The rolling hand of a robot needs its main shaft, with the grip motor inside. 60 a year.

Datum: middle of the rear bearing, z forward.
- Bearings 25 x 47 x 12 at z 0 and 36, kept by a circlip behind the rear one.
- Drive gear, bore 28, from z 47 to 55, with four M4 screws on a 38 mm circle from behind. It brings up to 20 N m.
- Seal with a 50 mm lip at z 166 to 170; the fixed cover round the spindle has a 53 mm bore, narrowed to 51.5 mm at z 163.5 to 166, and ends at z 170. The fixed plate behind it has a 51.5 mm bore, at z 63 to 69.
- The motor, 42 x 105 mm, hangs back from a plate on the front face, z 185; four M4 on a 50 mm circle. Its leads coil up behind it and go out at the rear through a slip ring whose rotor is 13.9 mm across.

The fingertips, at z 444, can be pushed sideways with 240 N. Weight counts.

The shaft is thin at the bearings and wide round the motor, so it is turned from 6061 bar in one piece, 195 mm long.

The front bearing is the critical place: 240 N x 408 mm = 98 N m on 25 mm with a 14 mm bore, or 71 MPa. Aluminium bears that and saves weight at the arm's end.

The shoulder at z 42 stops this bearing. It can't be wider than 27.9 mm, because the gear's bore passes over it, and the rounded corner of the bearing's ring can reach 27 mm. A 0.5 mm chamfer like the other edges' would leave a flat only 26.9 mm across, so this edge is broken by just 0.1 mm, which leaves 27.7 mm.

In front of the gear's 27.9 mm seat the body widens to 50 mm, to suit the seal. Bare 6061, at about 110 HV, is too soft under a rubbing lip, and grit would score it. So the body is hard-anodised to about 400 HV, 0.03 mm thick, and polished at z 164 to 172. The coat adds 0.03 mm to the diameter, so the body is turned to 49.95 mm. The neck behind z 55 is masked, with the bearing seats and their shoulder, and the threads are plugged. A 43 mm pocket takes the motor, 116 mm deep, which leaves 11 mm behind it for the coiled leads, and walls of 3.5 mm. The 14 mm of solid metal between pocket and gear hold the gear's M4 threads.

The front 13 mm are a 58 mm flange, because threads on a 50 mm circle would break out of the 50 mm body. It starts 2 mm clear of the cover.

The pocket is bored first. Both bearing seats then follow in one chucking, so heavy boring can't spoil them.

The part in FreeCAD (millimetres):

```python
"""Spindle."""

import FreeCAD as App
import Part
from FreeCAD import Vector
from math import cos, radians, sin

Z = Vector(0, 0, 1)


def polar(radius, angle):
    return radius * cos(radians(angle)), radius * sin(radians(angle))


def ring(diameter, count):
    return [polar(diameter / 2, 360 * k / count) for k in range(count)]


PITCH = {4: 0.7}
EDGE = 0.5  # lead-in chamfer
SEAT_EDGE = 0.1  # on the front bearing's shoulder, as the corner of the bearing's ring can reach 27 across
WORM_BACK = -42
ADAPTER_T = 8
WRIST_FRONT = 42
WRIST_BEARING, WRIST_SPACER = 12, 24  # 6005, 5.85 kN at rest: 240 N at the fingertips put 3 kN on the front one, the arm's drives at full force 4.7
WRIST_SEAT_END = WRIST_FRONT - 2 * WRIST_BEARING - WRIST_SPACER
ROLL_GEAR_AT, ROLL_FACE = 47, 8
ROLL_GEAR_PCD = 38
GRIP_PCD = 50
FINGER_PIVOT = 235
SPINDLE_END = FINGER_PIVOT + WORM_BACK - ADAPTER_T
MOTOR_POCKET, SPINDLE_BORE = (43, 116), 14


def level(points, z):
    return [Vector(x, y, z) for x, y in points]


def drill(d, points, along, depth):
    return [Part.makeCylinder(d / 2, depth, p, along) for p in points]


def drill_blind(d, points, along, depth):
    """A hole that ends in the drill's point."""
    tips = [Part.makeCone(d / 2, 0, 0.3 * d, p + along * depth, along) for p in points]
    return drill(d, points, along, depth) + tips


def tap(d, points, along, depth):
    """A blind thread, drilled three pitches deeper."""
    return drill(d, points, along, depth) + drill_blind(d - PITCH[d], points, along, depth + 3 * PITCH[d])


def spin(section):
    """Revolves a half section of (radius, z) about z."""
    points = [Vector(r, 0, z) for r, z in section]
    face = Part.Face(Part.makePolygon(points + points[:1]))
    return face.revolve(Vector(0, 0, 0), Z, 360)


start = WRIST_SEAT_END - 4
gear_seat = ROLL_GEAR_AT + ROLL_FACE
flange = SPINDLE_END - 13
pocket_floor = SPINDLE_END - MOTOR_POCKET[1]

spindle = spin([
    # bearing seat, with the clip's groove
    (25 / 2 - EDGE, start),
    (25 / 2, start + EDGE),
    (25 / 2, WRIST_SEAT_END - 1.3),
    (23.9 / 2, WRIST_SEAT_END - 1.3),
    (23.9 / 2, WRIST_SEAT_END),
    (25 / 2, WRIST_SEAT_END),
    (25 / 2, WRIST_FRONT),
    # shoulder and gear seat
    (27.9 / 2 - SEAT_EDGE, WRIST_FRONT),
    (27.9 / 2, WRIST_FRONT + SEAT_EDGE),
    (27.9 / 2, gear_seat),
    # the 50 mm body is hard-anodised, and polished under the seal's lip
    (50 / 2 - EDGE, gear_seat),
    (50 / 2, gear_seat + EDGE),
    (50 / 2, flange),
    # flange
    (58 / 2 - EDGE, flange),
    (58 / 2, flange + EDGE),
    (58 / 2, SPINDLE_END - EDGE),
    (58 / 2 - EDGE, SPINDLE_END),
    # motor pocket and bore
    (MOTOR_POCKET[0] / 2, SPINDLE_END),
    (MOTOR_POCKET[0] / 2, pocket_floor),
    (SPINDLE_BORE / 2, pocket_floor),
    (SPINDLE_BORE / 2, start),
])

holes = tap(4, level(ring(ROLL_GEAR_PCD, 4), gear_seat), Z, 9.2)
holes += tap(4, level(ring(GRIP_PCD, 4), SPINDLE_END), -Z, 8)
for hole in holes:
    spindle = spindle.cut(hole)

result = spindle
Part.show(result)
```
